This plate closes the top of a small racing quadcopter and carries its battery. Datum: craft centre, x to the nose, y to the left.

- Eight M3 posts below, at x = ±27.5 and ±69, y = ±10.
- Two upright camera plates below, 1.5 mm thick, centred on y = ±10.25. Each has tabs 5 mm long and 2 mm high at x = 37.5 and 58.5, which the deck must locate.
- A 1/4-36 antenna socket (6.35 mm) at x = -60, y = 0.
- A battery 35 mm wide, centred on the craft, held by a strap 25 x 3 mm that passes under the deck.
- Battery and action camera weigh 0.3 kg and press down at up to 6.1 g.
- The camera tilts 45° up. Its lens is then at x = 66, 10 mm below the deck, and should see past it.
- Outdoor use, frequent crashes. 2,000 a year.

The load is 0.3 x 9.81 x 6.1 = 18 N. Taken at mid-span between posts 55 mm apart, that is 248 N mm. A 2 mm plate with 20.6 mm of width left beside the slots sees 248 / 13.7 = 18 MPa. Phenolic laminate bears that easily, is light and insulates under the battery. It is routed, so slots have round ends.

- The strap slots are 31 mm long at y = ±12.5. The deck widens to 32.6 mm there, which leaves 2.3 mm outside each slot.
- Tab slots are 6.3 x 1.7 mm, long enough for the square tabs to enter despite the round ends.
- The nose is notched back to x = 62.5. A full deck to x = 73 would stand only 12° above the lens axis at full tilt.
- The antenna hole is 6.5 mm and the post holes 3.2 mm.
- There are further slots at y = ±4 and a window toward the tail.

CAD program (FreeCAD, mm):

```python
"""Top deck."""

import math
import FreeCAD as App
import Part
from FreeCAD import Vector

M3_CLEAR = 3.2
DECK_T = 2
POST_END, POST_MID, POST_Y = 69, 27.5, 10
POSTS = [(x, side * POST_Y) for x in (POST_END, POST_MID, -POST_MID, -POST_END) for side in (1, -1)]
SLOT_W = 3
TOP_EDGE = [(62.5, 0, 0), (62.5, 5.5, 4.5), (73, 6.5, 3.5), (73, 14, 4), (66, 14, 6), (63, 13.3, 6), (23, 13.3, 2), (20.5, 11.2, 1.5), (16, 16.3, 2),
            (-16, 16.3, 2), (-20.5, 11.2, 1.5), (-23.5, 13.3, 2), (-31, 13.3, 2), (-33.5, 11.5, 2), (-60, 11.5, 4), (-65, 14.3, 5), (-73.5, 14.3, 4),
            (-73.5, 6.5, 3.5), (-67, 4, 3), (-67, 0, 0)]
TOP_SLOTS = [(-15.5, 15.5, 12.5), (-17.5, 17.5, 4), (26, 45, 4)]  # from, to, y; the pack's strap, up to 25 x 3, runs under the deck between the outer pair
TOP_WINDOW = [(-32, 0, 2), (-35.5, 4, 2), (-46.5, 4, 2), (-50, 0, 2)]
SMA_X, SMA_HOLE = -60, 6.5  # SMA bulkhead, 1/4-36
CAM_PLATE_T, CAM_W = 1.5, 19  # standard micro camera bay
CAM_PLATE_Y = (CAM_W + CAM_PLATE_T) / 2
TABS = (37.5, 58.5)
TAB_L = 5
TAB_PLAY = 0.2


def both_sides(half):
    """A closed list of corners from its left half."""
    return half + [(x, -y, r) for x, y, r in half[::-1] if y]


def outline(corners):
    """The face inside anticlockwise corners (x, y, radius)."""
    spots, ends = [Vector(x, y, 0) for x, y, _ in corners], []
    for i, (spot, (_, _, radius)) in enumerate(zip(spots, corners)):
        come, go = (spot - spots[i - 1]).normalize(), (spots[(i + 1) % len(spots)] - spot).normalize()
        turn = math.atan2(come.cross(go).z, come.dot(go))
        if abs(turn) < 1e-6:
            continue
        out = Vector(come.y + go.y, -come.x - go.x, 0).normalize()
        reach = radius * abs(math.tan(turn / 2))
        middle = spot - out * (math.copysign(radius, turn) * (1 / math.cos(turn / 2) - 1))
        ends.append((spot - come * reach, middle, spot + go * reach))
    edges = []
    for (_, _, last), (start, middle, end) in zip(ends[-1:] + ends, ends):
        edges.append(Part.LineSegment(last, start).toShape())
        edges.append(Part.Arc(start, middle, end).toShape())
    return Part.Face(Part.Wire(edges))


def paired(slots):
    return [(start, end, side * y) for start, end, y in slots for side in ((1, -1) if y else (1,))]


def slot(x, y, length, width):
    """The face of a round-ended slot along x, centred on (x, y)."""
    r = width / 2
    c = length / 2 - r
    return Part.Face(Part.Wire([
        Part.LineSegment(Vector(x - c, y - r, 0), Vector(x + c, y - r, 0)).toShape(),
        Part.Arc(Vector(x + c, y - r, 0), Vector(x + c + r, y, 0), Vector(x + c, y + r, 0)).toShape(),
        Part.LineSegment(Vector(x + c, y + r, 0), Vector(x - c, y + r, 0)).toShape(),
        Part.Arc(Vector(x - c, y + r, 0), Vector(x - c - r, y, 0), Vector(x - c, y - r, 0)).toShape(),
    ]))


TAB_SLOTS = [(x, side * CAM_PLATE_Y) for x in TABS for side in (1, -1)]
TAB_SLOT = (TAB_L + CAM_PLATE_T - TAB_PLAY, CAM_PLATE_T + TAB_PLAY)

deck = outline(both_sides(TOP_EDGE)).extrude(Vector(0, 0, DECK_T))

openings = [outline(both_sides(TOP_WINDOW))]
openings += [slot((start + end) / 2, y, end - start, SLOT_W) for start, end, y in paired(TOP_SLOTS)]
openings += [slot(x, y, *TAB_SLOT) for x, y in TAB_SLOTS]
cuts = [face.extrude(Vector(0, 0, DECK_T)) for face in openings]
cuts += [Part.makeCylinder(M3_CLEAR / 2, DECK_T, Vector(x, y, 0)) for x, y in POSTS]
cuts.append(Part.makeCylinder(SMA_HOLE / 2, DECK_T, Vector(SMA_X, 0, 0)))

result = deck.cut(cuts)
Part.show(result)
```
